Design the 9/16-18 UNF male nut that pulls a gas regulator's port against the gasket of the next fitting. There are two on each regulator, so 8,000 a year.

It rides on a tubular gland and goes on from the rear, before the gland is fixed to the regulator's body. Take the gland's sealing crest as datum. The nut pushes forward on a shoulder 4.8 mm behind it, 12.65 mm across with a 0.2 mm edge chamfer. The neck behind the shoulder is 8.9 mm across. The body's round side begins 20.25 mm back; a recess in it, 21 mm wide, ends 28 mm back.

The nut must slide back at least 7 mm for cleaning the sealing face. When forward, its spanner faces must stand clear of the body, for a thin 5/8 inch spanner. Gas at 362 bar proof pushes the joint apart over a 7.85 mm circle; gasket squeeze adds to that. It works indoors, beside open clean ports, and must not shed flakes.

Two limits set the length. With the nut forward, 15.45 mm lies between the gland's shoulder and the body's side. At 14.9 mm long, the nut keeps its hexagon 0.55 mm outside the body, and it slides back 28 - 4.8 - 14.9 = 8.3 mm.

I turn it from 5/8 inch hexagon bar, so the spanner flats need no milling. Stainless 316 needs no plating that could flake beside an open port. The hexagon is 4 mm thick and 18.3 mm over its corners, so it enters the 21 mm recess freely.

The 9.1 mm bore runs on the 8.9 mm neck but cannot pass the shoulder, which keeps the nut captive. Its front end bears on a ring from 9.9 to 12.25 mm, 41 mm². Proof pressure gives 36.2 × 48.4 = 1,750 N, or 43 MPa there, which leaves strength for squeezing the gasket.

Behind the thread, a groove 12.3 mm across and 2.4 mm wide lies below the thread root and lets the tool run out. A 1 mm chamfer starts the thread.

The model, in OpenSCAD:

```openscad
// Male nut. The hexagon's rear face lies at z = 0; the front end, at z = NUT_L, pushes on the gland's shoulder.

$fn = 96;
eps = 0.01;

PORT_THREAD = 14.29;
NUT_AF = 15.875;
NUT_BORE = 9.1;
NUT_HEX = 4;
NUT_L = 14.9;
NUT_RELIEF_D = 12.3;  // run-out for the threading tool
NUT_RELIEF = 2.4;
THREAD_CHAMFER = 1;
BORE_CHAMFER = 0.4;

module rod(d, low, high) {
    translate([0, 0, low])
        cylinder(d = d, h = high - low);
}

// A rod with its top rim chamfered.
module chamfered_rod(d, low, high, c) {
    rotate_extrude()
        polygon([[0, low], [d / 2, low], [d / 2, high - c], [d / 2 - c, high], [0, high]]);
}

// A countersink at 45 degrees, opening downwards at z = 0.
module bore_rim(d, c) {
    translate([0, 0, -eps])
        cylinder(r1 = d / 2 + c + eps, r2 = d / 2 - eps, h = c + 2 * eps);
}

// A hexagon head with its corners turned off at 30 degrees.
module hexagon(af, height) {
    flat = af / 2 - 0.2;
    fall = 2 * tan(30);
    intersection() {
        translate([0, 0, -eps])
            cylinder(r = af / 2 / cos(30), h = height + 2 * eps, $fn = 6);
        rotate_extrude()
            polygon([
                [0, 0], [flat, 0], [flat + 2, fall],
                [flat + 2, height - fall], [flat, height], [0, height]
            ]);
    }
}

difference() {
    union() {
        hexagon(NUT_AF, NUT_HEX);
        rod(NUT_RELIEF_D, NUT_HEX - eps, NUT_HEX + NUT_RELIEF + eps);
        chamfered_rod(PORT_THREAD, NUT_HEX + NUT_RELIEF, NUT_L, THREAD_CHAMFER);
    }
    rod(NUT_BORE, -eps, NUT_L + eps);
    bore_rim(NUT_BORE, BORE_CHAMFER);
    translate([0, 0, NUT_L])
        mirror([0, 0, 1])
            bore_rim(NUT_BORE, BORE_CHAMFER);
}
```
